- Gives a lip seal its running track on the rolling joint of a robot wrist, whose body is soft aluminium.
- It sits on an aluminium journal of 99.99 mm, against a shoulder. On its other side it supports the inner ring of a 100 × 125 × 13 crossed roller bearing, and is clamped between the two.
- The seal is 106 × 112 × 3.5 mm. It sits in a nut 7 mm wide that surrounds the ring and lies level with the bearing's face. The nut must clear the shoulder by 1 mm.
- The seal is pushed on from the bearing's side.
- Up to 250°/s both ways; grease inside, paint and solvent outside.
- 400 a year.

A lip would soon cut a groove in aluminium, and a plain steel track could rust once solvent has washed off its grease. Stainless 420 can be hardened, so the ring is turned from it and hardened right through.

Its width follows from the nut: 7 mm plus 1 mm of clearance makes 8 mm. The outside is 106 mm for the seal, plunge-ground so that no spiral marks pump grease past the lip. The bore is ground to 100.02 mm, which leaves 0.03 mm on the journal for the adhesive that also closes the leak path underneath. The wall is then 3 mm.

Because the ring lies in the bearing's clamping length, both faces are ground, to within 0.01 mm. A 0.5 mm chamfer on the bearing's side leads the lip on, and the bore has 0.4 mm at the shoulder to clear the journal's corner.

The model, in CadQuery:

```python
"""Seal ring."""

import cadquery as cq

ROLL_SEAL = (106, 112, 3.5)
HUB_PILOT = 50.01
SEAL_RING_WIDTH = 8

result = (
    cq.Workplane("XY")
    .circle(ROLL_SEAL[0] / 2)
    .circle(HUB_PILOT)
    .extrude(SEAL_RING_WIDTH)
    .faces("<Z")
    .edges(cq.selectors.RadiusNthSelector(0))
    .chamfer(0.4)
    .faces(">Z")
    .edges(cq.selectors.RadiusNthSelector(-1))
    .chamfer(0.5)
)
```
